A drone stands on two pairs of legs. Crossbars hold each pair together, and the upper crossbars also carry the battery tray with the payload under it. One design should serve all four places, so 800 are needed a year.

- The legs of a pair are round tubes, 20 mm outside, parallel and 140 mm apart.
- One M5 screw comes through each leg from outside, square to it, and reaches 10 mm beyond the leg's inner side.
- The tray is held by two M4 screws, 70 mm apart and centred between the legs. They pass through the crossbar at right angles to both the legs and the bar.
- Tray load is 20 kg of payload and a 5.8 kg battery, shared by two crossbars, at up to 2.5 g.
- The bar must not turn about its end screws.

Each loaded bar carries 25.8 × 9.81 × 2.5 / 2 = 316 N at two points, 25 mm from its ends. That makes 4 N m, or at most 21 MPa, about the weaker axis, in a bar of 10 × 16 mm with its cross holes. Strength is no issue, so the screws set the size: an M5 thread in the end leaves 2.5 mm of metal on its thinner sides.

Flat 6061 bar is sawn to length and drilled. Both ends are hollowed to the legs' 10 mm radius, which leaves 120 mm between the hollows' deepest points. These saddles sit round the tubes, so a single screw per end is enough: the bar can't turn, and the tubes don't dent on a sharp edge.

The end threads are 16 mm deep for a screw that uses 10. Two 4.5 mm holes, 70 mm apart, take the tray's screws. The lower bars have them too, since one piece for all four places is simpler than two.

CAD program (OpenSCAD, mm):

```openscad
// Rung.

$fn = 96;

CLEAR = 4.5;  // M4 clearance hole
LEG_D = 20;
LEG_SPAN = 140;
RUNG = [10, 16];
TRAY_SCREWS = 70;
RUNG_TAPPED = 16;
eps = 0.01;

module rung() {
    difference() {
        cube([RUNG[0], LEG_SPAN - LEG_D / 2, RUNG[1]], center = true);

        for (side = [-1, 1]) {
            translate([0, side * LEG_SPAN / 2, 0])
                cylinder(d = LEG_D, h = RUNG[1] + 2 * eps, center = true);

            translate([0, side * (LEG_SPAN - LEG_D) / 2, 0])
                rotate([90, 0, 0])
                    cylinder(d = 5, h = 2 * RUNG_TAPPED, center = true);  // M5

            translate([0, side * TRAY_SCREWS / 2, 0])
                rotate([0, 90, 0])
                    cylinder(d = CLEAR, h = RUNG[0] + 2 * eps, center = true);
        }
    }
}

rung();
```
